We need a plate that ties the two halves of a pump's sheet-metal case together at its low end. Measure x from the outside of the end wall and y from the centre line.

The chassis has a top flange from x 0 to 12.5, flat from x 3, with M3 nuts under it at x 7, y ±21.5. The upper frame's deck starts at x 14 on the same level. Both are 1.5 mm stainless steel 304 and 56 mm wide. The deck's edges are notched as far as x 26.5, and the plate should cover those notches against drips.

The plate stays on the deck for good, but must release from the chassis with hand tools. It carries about 26 N when someone lifts the pump by its top. Solvent may drip on it. Side covers stand directly outside the 56 mm width. We build 1,000 a year.

The plate has to bridge a 1.5 mm gap, hold on both sides of it and hide the notches. A flat rectangle does all three.

I use 1 mm stainless steel 304, the same steel as the deck, so it can be spot-welded there and passivated afterwards. It runs from x 2 to x 32. That laps 9.5 mm of flat flange and 18 mm of deck, and passes the notches by 5.5 mm. Its width is the full 56 mm, flush with the frame's edges.

Two 3.4 mm holes at x 7, y ±21.5 give the M3 screws 0.2 mm of play all round, which takes up error between the two frames. The corners have a 1 mm radius. Laser cutting needs no tool, and tumbling takes off the burr.

The part in build123d (millimetres):

```python
"""Top plate."""

from build123d import *

WIDTH = 58
COVER_T = 1
HALF = WIDTH / 2 - COVER_T
TOP_PLATE_X, TOP_PLATE_L = 2, 30
TOP_SCREWS = [(7, -21.5), (7, 21.5)]
CLEAR = {2: 2.4, 2.5: 2.9, 3: 3.4, 4: 4.5}


def between(u, v, radius=0, mode=Mode.ADD):
    """A rectangle between two pairs of limits."""
    with Locations((sum(u) / 2, sum(v) / 2)):
        size = abs(u[1] - u[0]), abs(v[1] - v[0])
        return RectangleRounded(*size, radius, mode=mode) if radius else Rectangle(*size, mode=mode)


with BuildPart() as plate:
    with BuildSketch():
        between((TOP_PLATE_X, TOP_PLATE_X + TOP_PLATE_L), (-HALF, HALF), radius=1)
        with Locations(*TOP_SCREWS):
            Circle(CLEAR[3] / 2, mode=Mode.SUBTRACT)
    extrude(amount=COVER_T)

result = plate.part
```
